We need a belt pulley for the input of a hollow reducer in a robot's forearm drive, 1,500 a year. Cables pass through its middle.

Datum: the end face of the reducer's input shaft, z away from the reducer. That shaft end is Ø34 outside and Ø21 inside, with six M3 threads, 4.5 deep, on Ø27.5. The reducer's case begins at z = −6. A plastic tube of up to Ø18.5 runs through the bore and turns at another speed, so it must not be touched.

The belt is HTD 3M, 6 wide and 300 long, with its middle at z = 8.75. The motor's pulley has 48 teeth and two flanges, and its shaft is 68.76 away. The reducer must turn at 0.8 of the motor's speed, up to 2,080 rpm, with 1.45 N m at peak, the reducer's losses included. Dry, enclosed, 0 to 40 °C.

A ratio of 0.8 from 48 teeth needs 60. At a pitch radius of 28.65 mm, 1.45 N m pulls the belt with only 51 N, so aluminium is strong enough and keeps the fast shaft light. The pulley is turned, and its grooves and holes are milled.

A 3 mm lip fits over the Ø34 shaft end and centres the pulley. It still leaves 3 mm to the reducer's case. Six M3 screws clamp a 6 mm web. Their heads sit in a Ø36 recess inside the toothed rim, so they add no length. The bore stays at Ø21, the same as the shaft's.

The toothed face is 7.5 mm wide for the 6 mm belt. There is one shoulder, on the reducer's side. The far side is open, so the belt slips on, and the motor pulley's two flanges keep it in place.

CAD program (CadQuery, mm):

```python
"""Hollow pulley."""

import math
import cadquery as cq

LEAD = 0.6
FIT = 0.03
CLEAR = {3: 3.4, 4: 4.5, 5: 5.5, 6: 6.6, 8: 9, 10: 11, 14: 15.5}
W20_BORE = 21
W20_IN = 34
W20_IN_SCREWS = (27.5, 6)
BELT_PITCH = 3
BELT_LAND = 0.38
GROOVE_W = 2
GROOVE_DEPTH = 1.3
J4_BELT = (60, 48, 68.76)
HOLLOW_PULLEY_D, HOLLOW_PULLEY_L, HOLLOW_PULLEY_WEB, HOLLOW_PULLEY_FACE, HOLLOW_PULLEY_LIP = 59, 12.5, 6, 7.5, 3


def land_radius(teeth):
    return teeth * BELT_PITCH / (2 * math.pi) - BELT_LAND


def hollow_pulley_profile():
    rim, land, register, bore, step = HOLLOW_PULLEY_D / 2, land_radius(J4_BELT[0]), (W20_IN + FIT) / 2, W20_BORE / 2, HOLLOW_PULLEY_L - HOLLOW_PULLEY_FACE
    return [(register + LEAD, -HOLLOW_PULLEY_LIP), (rim, -HOLLOW_PULLEY_LIP), (rim, step), (land, step), (land, HOLLOW_PULLEY_L), (register + 1, HOLLOW_PULLEY_L), (register + 1, HOLLOW_PULLEY_WEB),
            (bore, HOLLOW_PULLEY_WEB), (bore, 0), (register, 0), (register, LEAD - HOLLOW_PULLEY_LIP)]


pcd, screws = W20_IN_SCREWS
teeth = J4_BELT[0]
groove_r = land_radius(teeth) - GROOVE_DEPTH + GROOVE_W / 2

pulley = cq.Workplane("XZ").polyline(hollow_pulley_profile()).close().revolve(360, (0, 0), (0, 1))

# screw holes
pulley = (
    pulley.copyWorkplane(cq.Workplane("XY", origin=(0, 0, HOLLOW_PULLEY_WEB)))
    .polarArray(pcd / 2, 0, 360, screws)
    .hole(CLEAR[3])
)

# belt grooves, open to the outside
pulley = (
    pulley.copyWorkplane(cq.Workplane("XY", origin=(0, 0, HOLLOW_PULLEY_L)))
    .polarArray(groove_r + 1, 0, 360, teeth)
    .slot2D(2 + GROOVE_W, GROOVE_W)
    .cutBlind(-HOLLOW_PULLEY_FACE)
)

result = pulley
```
